Design the lower closing member of a box cross beam in a heavy transfer cart. It also carries one side of the battery tray.

Taking the beam's middle as datum:
- The beam's two webs are 14 mm thick, centred 57 mm either side of the middle line. Their lower edges are level.
- The bottom flanges of the main girders, 25 mm thick, have their edges at x = ±482. Their top faces are level with the webs' lower edges.
- The tray hangs below by M16 screws at x = -380, 0 and 380 on the middle line. Under each head lie 3 mm of washer and 8 mm of tray. Nobody can reach inside the finished box.
- Tray, battery and rollers weigh 360 kg, shared by six screws on two such beams.

Dry hall, 80 pieces a year.

Since the box is closed, no nut can be held inside it. The screws need threads in the member itself. I make it a flat S235 plate 25 mm thick: it matches the girder flanges that it butts against, and an M16 × 35 screw finds 35 - 11 = 24 mm of thread in it. The load is only 360 × 9.81 / 6 = 590 N a screw, so mild steel threads are ample.

The plate is butt welded at each end to the girder flanges, whose edges are 2 × 482 = 964 mm apart. A square-ended plate that filled this space would have no root gap, and a weld from below, the side that stays open once the box is closed, would leave much of the 25 mm unfused. So the plate is 958 mm long, for a gap of (964 - 958) / 2 = 3 mm at each end, and the lower edge of both ends is bevelled at 45° down to a 2 mm root face; the welds are then ground flush underneath, where the tray lies across them. Its width is 160 mm. The webs' outer faces are 128 mm apart, which leaves a 16 mm ledge on each side for the fillet weld.

It is laser cut, the ends are bevelled with a cutting torch, and the three holes are then tapped M16 on the middle line.

The part in build123d (millimetres):

```python
"""Tray flange."""

from functools import cache
from build123d import *

GIRDER_X = 620
FLANGE_W = 276
FLANGE_T = 25
CROSS_FLANGE_W = 160
TRAY_BOLT_XS = (-380, 0, 380)
ROOT_GAP, ROOT_FACE = 3, 2  # of the butt weld at each end


def rod(d, start, end, at=((0, 0),), axis="z", mode=Mode.ADD):
    """Cylinders along an axis; at gives their places on the other two."""
    k = "xyz".index(axis)
    with Locations(*[(*p[:k], (start + end) / 2, *p[k:]) for p in at]):
        Cylinder(d / 2, abs(end - start), rotation=((0, 90, 0), (90, 0, 0), (0, 0, 0))[k], mode=mode)


def hole(d, start, end, at=((0, 0),), axis="z"):
    rod(d, start, end, at, axis, Mode.SUBTRACT)


def outline(corners, plane=Plane.XY):
    """A polygon; a third number rounds that corner."""
    with BuildSketch() as sketch:
        with BuildLine():
            Polyline(*[c[:2] for c in corners], close=True)
        make_face()
        for c in corners:
            if len(c) > 2 and c[2]:
                fillet(sketch.vertices().sort_by_distance(c[:2])[0], c[2])
    face = sketch.sketch.face()
    return plane * (face if face.normal_at().Z > 0 else -face)


def mirrored(half):
    return [*half, *[(-c[0], *c[1:]) for c in reversed(half)]]


def flat(corners, t, holes=()):
    """A plate with its outline and its (diameter, places) holes."""
    with BuildPart() as plate:
        extrude(outline(corners), t)
        for d, at in holes:
            hole(d, 0, t, at)
    return plate.part


def bar(width, length, t, holes=()):
    return flat(mirrored([(width / 2, -length / 2), (width / 2, length / 2)]), t, holes)


TRAY_THREADS = [(x, 0) for x in TRAY_BOLT_XS]


@cache
def make_tray_flange():  # the cross flanges that carry the battery
    with BuildPart() as flange:
        add(bar(2 * (GIRDER_X - ROOT_GAP) - FLANGE_W, CROSS_FLANGE_W, FLANGE_T, [(16, TRAY_THREADS)]))
        chamfer(flange.edges().filter_by(Axis.Y).group_by(Axis.Z)[0], FLANGE_T - ROOT_FACE)  # both ends are welded from below
    return flange.part


result = make_tray_flange()
```
